When a patrol robot docks, two poles on its nose meet the dock's spring contacts. This is one pole.

- It carries 12 A at 48 V, outdoors and in the wet, with contacts rubbing on it several times a day.
- The contact lands within 35 mm to either side of the pole's middle and within 5 mm up or down.
- The two poles lie one above the other at a pitch of 20 mm, with at least 5 mm between them.
- It lies in a nylon block. Its back rests 11.5 mm below the block's face, and its front must stand 0.3 to 1 mm proud.
- Behind it is a 4 mm nylon wall. Two brass sleeves pass that wall, 25 mm to either side of the middle, and one of them brings the current. An M4 × 10 screw runs through each from behind.
- No fastener may show in front.
- 120 are needed a year.

Copper carries the current and gives the contacts a good face as they rub it. The section is far larger than 12 A needs, because the contact's scatter and the threads set the sizes.

A width of 13 mm covers 5 mm up or down with 1.5 mm to spare, and leaves 7 mm between the poles. At 91 mm long with round ends, the bar is straight for 39 mm either side of its middle, beyond the 35 mm asked. Round ends also match a pocket cut or printed with a radius.

The bar is 12 mm thick: 11.5 mm of depth plus 0.5 mm proud. That leaves room for blind M4 threads 7.5 mm deep from behind. The screws reach up to 6 mm into them, and the drill stops 2.4 mm short of the contact face. It is milled from flat stock.

The part in build123d (millimetres):

```python
"""Charging bar."""

from functools import cache
from build123d import *

SIDES = (1, -1)
BAR_SIZE = (91, 13, 12)
BAR_SCREW_X = 25
PITCH = {2.5: 0.45, 3: 0.5, 4: 0.7, 5: 0.8, 6: 1, 8: 1.25, 12: 1.75}
UP = (Align.CENTER, Align.CENTER, Align.MIN)
CUT = Mode.SUBTRACT


def facing(at, way, across=None):
    """The place at a point whose z axis points the given way."""
    return Plane(at, x_dir=across, z_dir=way).location


def disc(d, z0, z1, mode=Mode.ADD):
    with Locations((0, 0, min(z0, z1))):
        Cylinder(d / 2, abs(z1 - z0), align=UP, mode=mode)


def oblong(length, width, z0, z1, mode=Mode.ADD, at=((0, 0),)):
    with BuildSketch(Plane.XY.offset(z0)) as sketch:
        with Locations(*at):
            SlotOverall(length, width)
    extrude(sketch.sketch, z1 - z0, mode=mode)


def tapped(m, depth):
    """A blind thread down from the current places, drilled three pitches deeper."""
    disc(m, 0, -depth, CUT)
    disc(m - PITCH[m], 0, -depth - 3 * PITCH[m], CUT)


BAR_TAP = 7.5


@cache
def make_charging_bar():
    length, width, height = BAR_SIZE
    with BuildPart() as bar:
        oblong(length, width, 0, height)
        with Locations(*[facing((s * BAR_SCREW_X, 0, 0), (0, 0, -1)) for s in SIDES]):
            tapped(4, BAR_TAP)
    return bar.part


result = make_charging_bar()
```
